Background: a horizontal vacuum pipe carries a heavy valve on its free end. A support under the pipe keeps that load off the chamber's port. This part is the lower half of the support; a cap closes over the pipe. Yearly need: 60.

From the pipe's axis:
- The pipe is stainless steel, 45 mm outside, with 70 mm of plain length between its flanges.
- A flat steel cross member, 40 mm wide, lies 54.3 mm below.
- Two M6 x 100 screws at ±31 mm run down through the cap and past the pipe into threads in the cross member.
- The cap's lower face is 0.5 mm above the axis, and the pair must grip the pipe.
- Valve weight and the pull of an evacuated hose put about 600 N down on this part.
- Dry cabinet air, near room temperature.

600 N is little for a solid block, so ease of making decides. I profile it from 6061-T6 flat bar, 80 mm wide and 25 mm thick; the half-round seat and the outline come from one side, and the two long holes are drilled in a jig.

The seat is cut to 45 mm, the pipe's own size. The top face stops 0.5 mm below the axis, which leaves 1 mm to the cap, so the screws clamp the pipe before the halves can meet. Pressure on the pipe is 600 / (45 x 25), about 0.5 MPa.

The block is 53.8 mm high and stands directly on the cross member, with 31.8 mm of metal under the pipe. The screw holes are 6.6 mm, leaving 5.2 mm to the seat and 5.7 mm to the outer edge. At 25 mm thick it sits well inside the 70 mm of plain pipe.

The part in CadQuery (millimetres):

```python
"""Pipe saddle."""

import cadquery as cq

CLEAR = {3: 3.4, 4: 4.5, 5: 5.5, 6: 6.6, 8: 9, 12: 13}
SHEET = 1.5  # skins and doors; the inside bend radius is one thickness
PLATE = 2  # inner sheet work
AXIS_Z = 972  # centre of chamber, door and viewport
ROOM_H = 380
WALL = 20
BOX_H = ROOM_H + 2 * WALL
BOX_LOW = AXIS_Z - BOX_H / 2
OPENING_Z = 130
KF_WEB = 3.9
VALVE_A, HOSE_L = 65, 210  # VALVE_A: from the axis to each face of a KF40 angle valve
LINE_D = 45
PUMP_H = 370
BUFFER_H = 30
PUMP_Z = OPENING_Z + PLATE + SHEET + BUFFER_H
LINE_Z = PUMP_Z + PUMP_H + HOSE_L + VALVE_A + 2 * KF_WEB
SADDLE_W, SADDLE_T = 80, 25
SADDLE_SCREWS = [(x, 0) for x in (-31, 31)]

low = BOX_LOW - LINE_Z
high = -0.5

line = cq.Workplane("XZ").circle(LINE_D / 2).extrude(SADDLE_T, both=True)

half = (
    cq.Workplane("XY", origin=(0, 0, low))
    .box(SADDLE_W, SADDLE_T, high - low, centered=(True, True, False))
    .cut(line)
    .copyWorkplane(cq.Workplane("XY", origin=(0, 0, high)))
    .pushPoints(SADDLE_SCREWS)
    .hole(CLEAR[6])
)

result = half
```
